A wafer sorter stands on a cabinet frame that is never taken apart. We need its corner uprights. Heights count from the floor, other sizes from the frame's outer corner.
- It stands on a 10 mm foot plate whose top is at 100, and ends at 754 under a 6 mm cap that takes a deck screw.
- Front or back rails end 25 from the corner, side rails 40. All are steel tube, 25 wide and 40 high, flush outside, with their middles at 120 and 740.
- The front pair also carries the door's stops, 12 x 6 bars 520 long, on the faces toward the door opening.
- The machine weighs 217 kg with full cassettes. On an uneven floor two feet carry it all. Each foot's axis lies 46 in from both outer faces. To be moved, the machine rolls on castors in the same plates: their stems lie 154 in from the side face and 54 from the front or back, and each wheel trails its stem by 20.
- Cleanroom, wiped down, 18 to 26 °C.
- Four per machine, 80 a year.

The rails leave a corner of 25 by 40, so a 40 x 25 x 3 tube fills it. Every rail then butts against the post with a plain square cut, and no end needs a mitre or a notch. S235 welds readily to the steel rails, and at 80 a year sawing to 654 needs no tooling.

Strength is ample. Half of 217 kg is 1065 N, and the foot stands 33.5 and 26 off the post's axis. That bends the post by 36 and 28 N m, which with the direct load makes about 26 MPa at the foot, against a yield of 235. On two castors the same load stands farther out, with the wheel's trail at most 161.5 and 54 off the post's axis. That makes 172 and 58 N m, and about 90 MPa, still well under the yield.

Foot plate and cap cover both ends. There is also a 4 mm hole in the wall that faces into the cabinet, 164 above the post's middle and clear of both side rails. Powder coat keeps the steel from rusting and can be wiped.

The part in build123d (millimetres):

```python
"""Frame post, lying along x: +x is up, and -z looks along the side rails to the next post.
The origin is the post's middle, 427 above the floor, 12.5 in from the side face and 20 from the front or back."""

from build123d import *

RIVET_NUT = {4: (6, 8.5), 5: (7, 11), 6: (9, 13)}


def grid(us, vs):
    return [(u, v) for u in us for v in vs]


def both(size, about=0):
    return about - size, about + size


DECK_Z, DECK_T = 780, 20  # height above the floor
TUBE_W, TUBE_H, TUBE_R = 25, 40, 4
TUBE_WALL = 3
FRAME_Z = 100
FRAME_TOP = DECK_Z - DECK_T
POST_CAP_T = 6
TUBE_VENT = 4
ADD, CUT = Mode.ADD, Mode.SUBTRACT
WAYS = {"+X": (1, 0, 0), "-X": (-1, 0, 0), "+Y": (0, 1, 0), "-Y": (0, -1, 0), "+Z": (0, 0, 1), "-Z": (0, 0, -1)}
CENTRE = [(0, 0)]


def plane(axis, level):
    """The sketch plane across an axis: (x, y) across Z, (x, z) across Y, (y, z) across X."""
    return {"X": Plane.YZ.offset(level), "Y": Plane.XZ.offset(-level), "Z": Plane.XY.offset(level)}[axis]


def spot(point, level, axis):
    u, v = point
    return {"X": (level, u, v), "Y": (u, level, v), "Z": (u, v, level)}[axis]


def pad(sketch, a, b, axis="Z", mode=ADD):
    extrude(plane(axis, min(a, b)) * sketch, abs(b - a), dir=WAYS["+" + axis], mode=mode)


def blocks(points, w, h, a, b, axis="Z", r=0, mode=ADD):
    with BuildSketch() as sketch, Locations(*points):
        RectangleRounded(w, h, r) if r else Rectangle(w, h)
    pad(sketch.sketch, a, b, axis, mode)


def rounds(points, d, a, b, axis="Z", mode=ADD):
    with Locations(*on(points, (a + b) / 2, "+" + axis)):
        Cylinder(d / 2, abs(b - a), mode=mode)


def holes(points, d, a, b, axis="Z"):
    rounds(points, d, a, b, axis, CUT)


def on(points, level, way="+Z"):
    """Places at points of a face, with their z along way."""
    turn = Plane((0, 0, 0), x_dir=WAYS["+Y" if way[1] == "X" else "+X"], z_dir=WAYS[way]).location
    return [Pos(*spot(p, level, way[1])) * turn for p in points]


length = FRAME_TOP - POST_CAP_T - FRAME_Z
top = ()
top_m = 6
outside = ()
inside = ()
earth = ()

with BuildPart() as piece:
    blocks(CENTRE, TUBE_W, TUBE_H, *both(length / 2), "X", TUBE_R)
    blocks(CENTRE, TUBE_W - 2 * TUBE_WALL, TUBE_H - 2 * TUBE_WALL, *both(length / 2), "X", TUBE_R - TUBE_WALL, CUT)
    for xs, m, end, axis in ((top, top_m, TUBE_H, "Z"), (outside, 5, -TUBE_W, "Y"), (inside, 5, TUBE_W, "Y")):
        if xs:
            holes(grid(xs, (0,)), RIVET_NUT[m][0], 0, end, axis)
    if earth:
        holes(grid(earth, (0,)), 5, 0, TUBE_W, "Y")  # tapped, so that the earth screw bites into the tube itself
    holes([(round(length / 4), 0)], TUBE_VENT, 0, -TUBE_H)  # vent for welding

result = piece.part
```
